Design the plate under a truck's sloping console. It carries a formed plastic cover on top and the handwheel's sensor below. Coordinates are u forward and v across, in the plate's plane.

The cover's rim has corners at (564, 0), (38, 0), (38, 220), (125, 584) and (564, 584), with radii 14, 14, 1,500, 90 and 14 mm. Its M5 screws are at (100, 85), (500, 85), (175, 535) and (500, 535). The plate rests on a flange over v 0-55, tapped M5 at (150, 34) and (450, 34), and on a ledge tapped at (540, 250) and (540, 360).

The sensor hangs at (300, 110), with a 12 mm shaft and three M5 threads on a 27 mm radius, one toward +v. A key switch at (115, 335), 16 mm thick, and the display's lead near (325, 430) must pass through. Someone will lean on the handwheel's rim, 80 mm from its centre, with 300 N. 200 a year.

The cover is thin plastic, so this plate must take the hands' loads. It is 5 mm S235, laser-cut flat, drilled, tapped and painted. Its outline follows the cover's rim, which is thus supported all round.

The handwheel's rim reaches 55 + 80 = 135 mm beyond the flange. Leaning there gives 300 x 135 = 40 Nm; over the 300 mm between the two flange screws that is about 32 MPa.

The sensor hangs on three screws put in from above through 5.5 mm holes, and its shaft has a 20 mm hole. The cover's four screws go into M5 threads in the plate itself, so they need no loose nuts.

A window of 388 x 300 mm with 50 mm corners, u 102-490 and v 190-490, passes the display's lead and clears the key switch by 5 mm. It also leaves solid plate at the handwheel and along both supports.

CAD program (CadQuery, mm):

```python
"""Console carrier."""

import cadquery as cq

CARRIER_T = 5
CONSOLE_RIM = [(564, 0, 14), (38, 0, 14), (38, 220, 1500), (125, 584, 90), (564, 584, 14)]
CONSOLE_WELLS = [(100, 85), (500, 85), (175, 535), (500, 535)]
CARRIER_SCREWS = [(150, 34), (450, 34), (540, 250), (540, 360)]
HANDWHEEL = (300, 110)
CLEAR = {3: 3.4, 4: 4.5, 5: 5.5, 6: 6.6, 8: 9, 10: 11, 12: 13.5, 16: 17.5}


def box(u0, u1, v0, v1, radius):
    """A plate over a rectangle with rounded corners."""
    return (
        cq.Workplane("XY")
        .center((u0 + u1) / 2, (v0 + v1) / 2)
        .rect(u1 - u0, v1 - v0)
        .extrude(CARRIER_T)
        .edges("|Z")
        .fillet(radius)
    )


p = cq.Workplane("XY").polyline([(u, v) for u, v, _ in CONSOLE_RIM]).close().extrude(CARRIER_T)
for u, v, radius in CONSOLE_RIM:
    p = p.edges(cq.selectors.NearestToPointSelector((u, v, CARRIER_T / 2))).fillet(radius)

result = (
    p.cut(box(102, 490, 190, 490, 50))
    .faces(">Z")
    .workplane(origin=(0, 0, CARRIER_T))
    .pushPoints([HANDWHEEL])
    .hole(20)
    .pushPoints(CARRIER_SCREWS)
    .hole(CLEAR[5])
    .pushPoints(CONSOLE_WELLS)
    .hole(5)
    .faces(">Z")
    .workplane(origin=(*HANDWHEEL, CARRIER_T))
    .polarArray(27, 90, 360, 3)
    .hole(CLEAR[5])
)
```
